- Pivot of a sprung arm that presses a flat jockey wheel on a V-belt.
- Turns on a fixed pin with a 12 mm shoulder, 40 mm long between its two end faces.
- Runs on two flanged plastic bushes, one in each end: 14 mm outside, 9 mm long overall, flange 20 × 1 mm.
- The arm is a 6 mm steel plate, which can be cut to suit. It sits about 15 mm above the middle of the pin on one machine side and 14 mm below it on the other; one part must serve both.
- A spring pulls the arm with 195 N. The belt pushes back with roughly 130 N, in a plane 24 mm from the arm's.
- The arm swings through 18° in belt dust. 600 a year.

Because belt and arm lie in different planes, the arm wants to tip, and a bush in the 6 mm plate alone would wear crooked. A long hub spreads the two bushes. At 37.5 mm, plus two 1 mm flanges, it fills the 40 mm pin with 0.5 mm of play.

It is a plain ring of S235, turned from tube. The outside is 22 mm: that backs the 20 mm flanges and leaves a 4 mm wall to weld to. With no step or collar, the arm can sit at either height, so both sides share the part.

Welding would pull a finished bore out of round. The bore is therefore left 0.4 mm small and reamed to 14 mm once the hub is in its arm. The program draws it as reamed; the lathe stops at 13.6 mm.

CAD program (OpenSCAD, mm):

```openscad
// Arm hub, its bore drawn as reamed after welding.

$fn = 96;

link_bush_d = 14;
arm_hub_d = 22;
arm_hub_l = 37.5;
chamfer = 0.3;

eps = 0.01;

// A cylinder centred on the origin, with both end edges chamfered.
module chamfered_cylinder(d, l, c) {
    rotate_extrude()
        polygon([
            [0, -l / 2],
            [d / 2 - c, -l / 2],
            [d / 2, -l / 2 + c],
            [d / 2, l / 2 - c],
            [d / 2 - c, l / 2],
            [0, l / 2]
        ]);
}

// A through bore centred on the origin, with both mouths chamfered.
module chamfered_bore(d, l, c) {
    cylinder(d = d, h = l + 2 * eps, center = true);
    for (side = [0, 1])
        mirror([0, 0, side])
            translate([0, 0, l / 2 - c])
                cylinder(r1 = d / 2, r2 = d / 2 + c + eps, h = c + eps);
}

difference() {
    chamfered_cylinder(arm_hub_d, arm_hub_l, chamfer);
    chamfered_bore(link_bush_d, arm_hub_l, chamfer);
}
```
